- Couples a small servo to the hollow input of a reducer on the same axis.
- Motor shaft: 8 mm across, 25 mm long, with a 3 mm parallel key.
- Reducer input: its end face is 22.5 mm from the motor's face. It is 27 mm across with a 14 mm bore, and has six M3 threads, 6.5 mm deep, on a 20.5 mm circle.
- The housing round them has a 30 mm bore. The motor's pilot stands 3 mm out of its face.
- 0.32 N m, about 1 N m at peak, both ways; 3,000 rpm.
- The motor is pushed in last, blind, and must not load the reducer endwise.
- Yearly need: 200.

At 3,000 rpm the hub has to run true, so its bore and spigot are cut in one chucking. It is turned from C45 bar, reamed to 8 mm and parted off, then drilled and broached for the key.

The spigot, 13.97 mm across and 5 mm long, centres it in the reducer's input. A flange, 28 mm across and 4 mm thick, takes six M3 screws and leaves 1 mm to the housing.

The collar beyond is 14.4 mm across. The screw heads begin 7.5 mm from the axis, so they just clear its 7.2 mm radius, and 1.8 mm of wall remains over the keyway. It ends 8.5 mm from the motor's face, clear of the pilot.

The shaft slides 16.5 mm into the hub. There is no set screw: nobody could reach one, and a free fit keeps end load off the reducer.

CAD program (FreeCAD, mm):

```python
"""Motor hub. z = 0 is the end face of the reducer's input; z points to the motor, whose face lies at z = 22.5."""

import math
import FreeCAD as App
import Part
from FreeCAD import Vector

FIT = 0.03
CLEARANCE = {3: 3.4, 4: 4.5, 5: 5.5, 6: 6.6, 8: 9, 10: 11, 12: 13.5, 16: 17.5}
KEY_IN_HUB = {3: 1.4, 4: 1.8, 5: 2.3, 6: 2.8}
SERVO_40_SHAFT, SERVO_40_KEY = 8, 3
STRAIN_14_BORE, STRAIN_14_STUB_PCD = 14, 20.5
UP = Vector(0, 0, 1)


def polar(radius, angles):
    return [(radius * math.cos(math.radians(a)), radius * math.sin(math.radians(a))) for a in angles]


def circle_of(count, pcd):
    return polar(pcd / 2, [360 * k / count for k in range(count)])


SMALL_STUB_HOLES = circle_of(6, STRAIN_14_STUB_PCD)


def chamfered(profile):
    """The corners (r, z) of a half section; a third number chamfers that corner."""
    points = []
    for k, (r, z, *size) in enumerate(profile):
        for other in (profile[k - 1], profile[(k + 1) % len(profile)]) if size else ():
            way = math.dist((r, z), other[:2])
            points.append((r + (other[0] - r) * size[0] / way, z + (other[1] - z) * size[0] / way))
        points += [] if size else [(r, z)]
    return points


def half_section(profile):
    points = [Vector(r, 0, z) for r, z in chamfered(profile)]
    return Part.Face(Part.makePolygon(points + points[:1]))


def keyway(bore, key, length, z):
    """A DIN 6885 keyway on the +x side of a hub that stands on z."""
    return Part.makeBox(bore / 2 + KEY_IN_HUB[key], key, length, Vector(0, -key / 2, z))


HUB_FLANGE_R, HUB_FLANGE_T, HUB_PILOT = 14, 4, (STRAIN_14_BORE - FIT) / 2
MOTOR_HUB = [(SERVO_40_SHAFT / 2, -5, 0.3), (HUB_PILOT, -5, 0.3), (HUB_PILOT, 0), (HUB_FLANGE_R, 0), (HUB_FLANGE_R, HUB_FLANGE_T),
             (7.2, HUB_FLANGE_T), (7.2, 14, 0.3), (SERVO_40_SHAFT / 2, 14, 0.3)]

hub = half_section(MOTOR_HUB).revolve(Vector(0, 0, 0), UP, 360)
for x, y in SMALL_STUB_HOLES:
    hub = hub.cut(Part.makeCylinder(CLEARANCE[3] / 2, HUB_FLANGE_T, Vector(x, y, 0)))
hub = hub.cut(keyway(SERVO_40_SHAFT, SERVO_40_KEY, 19, -5))

result = hub
Part.show(result)
```
